Two of these hold the side walls of a small camera cage apart, 2,000 a year. The walls' inner faces are 25 mm apart. Each wall is 6 mm thick at the bar and has a 3.2 mm hole, through which an M3 x 12 screw comes from outside.

The lower bar is also the camera's stop. When the camera looks level ahead, the front corner of its lens barrel is 2.5 mm from the bar's axis. The lens should come to rest there, and no higher.

The cage is the craft's nose and hits things. The fitter has one hand for the key and one for the bar, which must not spin with the screw.

The lens decides the diameter: its corner comes within 2.5 mm of the axis at level, so a 5 mm bar stops it just there. A thicker one would hold the camera above level.

Around an M3 thread, 5 mm leaves a 1 mm wall. The screws reach 12 - 6 = 6 mm into the bar, and I tap 7 mm. The two drilled holes, points included, take 17.5 of the 25 mm and leave solid metal between them. A lead-in at each mouth helps the screw start.

The bar is turned from 6061-T6, which comes as 5 mm stock, so the outside needs only a small chamfer at each end and a cut knurl, which does not swell it. The knurl runs from end to end and gives the fingers a grip while the screws are tightened. It is then anodised black.

CAD program (build123d, mm):

```python
"""Crossbar, tapped M3 in both ends. Its diamond knurl, from end to end, is not drawn."""

from build123d import *

BODY_X = 18.5  # half width over the cage's walls
POST_T = 6  # thickness of a wall at the bar
TAP_DEPTH, TAP_DRILL_DEPTH = 7, 8  # blind M3 holes in the bar's ends
LEAD_IN = 0.25
BAR_D, BAR_L = 5, 2 * (BODY_X - POST_T)


def tap_hole(d=3, core=2.5, depth=TAP_DEPTH, drilled=TAP_DRILL_DEPTH):
    """The room of a blind tapped hole below z = 0, with its lead-in and its drill point."""
    with BuildPart() as hole:
        with BuildSketch(Plane.XZ):
            Polygon((0, 0), (0, -drilled - 0.3 * core), (core / 2, -drilled), (core / 2, -depth), (d / 2, -depth),
                    (d / 2, -LEAD_IN), (d / 2 + LEAD_IN, 0), align=None)
        revolve(axis=Axis.Z)
    return hole.part


with BuildPart() as bar:
    Cylinder(BAR_D / 2, BAR_L)
    chamfer(bar.edges().filter_by(GeomType.CIRCLE), 0.2)
    with Locations((0, 0, BAR_L / 2), Location((0, 0, -BAR_L / 2), (180, 0, 0))):
        add(tap_hole(), mode=Mode.SUBTRACT)

result = bar.part
```
